- Sits between a drone's motor shaft and its folding pusher propeller: it closes the shaft's collet, and the propeller's yoke is clamped against it.
- Lengths run aft from the motor's mounting face.
- Collet: slit outer cone, 10.5 mm across at 5.5 mm and 8 mm at 13 mm, then a plain 8 mm stem with a left-hand M8 nut behind the yoke.
- Fixed screw heads reach 4.65 mm; nothing that turns may touch them.
- Yoke: 14 mm wide, bore 8.1 mm, front face at 14 mm.
- Spinner: its open end is at 6 mm, 39.6 mm inside, and needs centring.
- Speed 10,000 rpm, so it must run true. Torque up to 0.55 N m; thrust 25 N, toward the motor. The propeller turns clockwise seen from behind, and the motor also brakes it.
- Outdoors. Yearly quantity: 500.

Everything here is round and has to run true at 10,000 rpm, so the driver is turned from 6061 bar. The hub is turned first. The piece is then held by that hub while the cone is bored, which keeps both on one axis.

The bore tapers from 10.3 to 8.3 mm at the collet's own angle. When the nut pulls the collet aft, the cone shuts the slit on the shaft. Thrust pushes the driver forward, further onto the cone, so it adds to the grip. The propeller's drag tightens the left-hand nut, but braking works to unscrew it. Only the nut's own tightness prevents that, so it is checked whenever the spinner is off.

The hub is 16 mm across, which leaves at least 3 mm of wall round the cone against its wedging. Its flat end, at 14 mm, carries the yoke and passes the torque by friction.

A flange 39.5 mm across centres the spinner with 0.05 mm all round. It needs no strength, so it is only 2 mm thick. Its front face is at 6 mm and clears the fixed screw heads by 1.35 mm.

The part in CadQuery (millimetres):

```python
"""Propeller driver."""

import cadquery as cq

COLLET_Z = (5.5, 36)
COLLET_CONE = (10.5, 7.5)
COLLET_D = 8
DRIVER_Z, DRIVER_D, DRIVER_HUB = (6, 8, 14), 39.5, 16


def turned(points):
    """A polygon of (radius, z), revolved about z."""
    return cq.Workplane("XZ").polyline(points).close().revolve(360, (0, 0), (0, 1))


def collet_r(z):
    return (COLLET_CONE[0] - (COLLET_CONE[0] - COLLET_D) * (z - COLLET_Z[0]) / COLLET_CONE[1]) / 2


DRIVER_BORE = 8.3
DRIVER_CONE_Z = COLLET_Z[0] + COLLET_CONE[1] * (COLLET_CONE[0] - DRIVER_BORE) / (COLLET_CONE[0] - COLLET_D)

low, step, high = DRIVER_Z
driver = turned([
    (collet_r(low), low), (DRIVER_D / 2, low), (DRIVER_D / 2, step - 0.4), (DRIVER_D / 2 - 0.4, step),
    (DRIVER_HUB / 2, step), (DRIVER_HUB / 2, high),
    (DRIVER_BORE / 2, high), (DRIVER_BORE / 2, DRIVER_CONE_Z),
])

result = driver
```
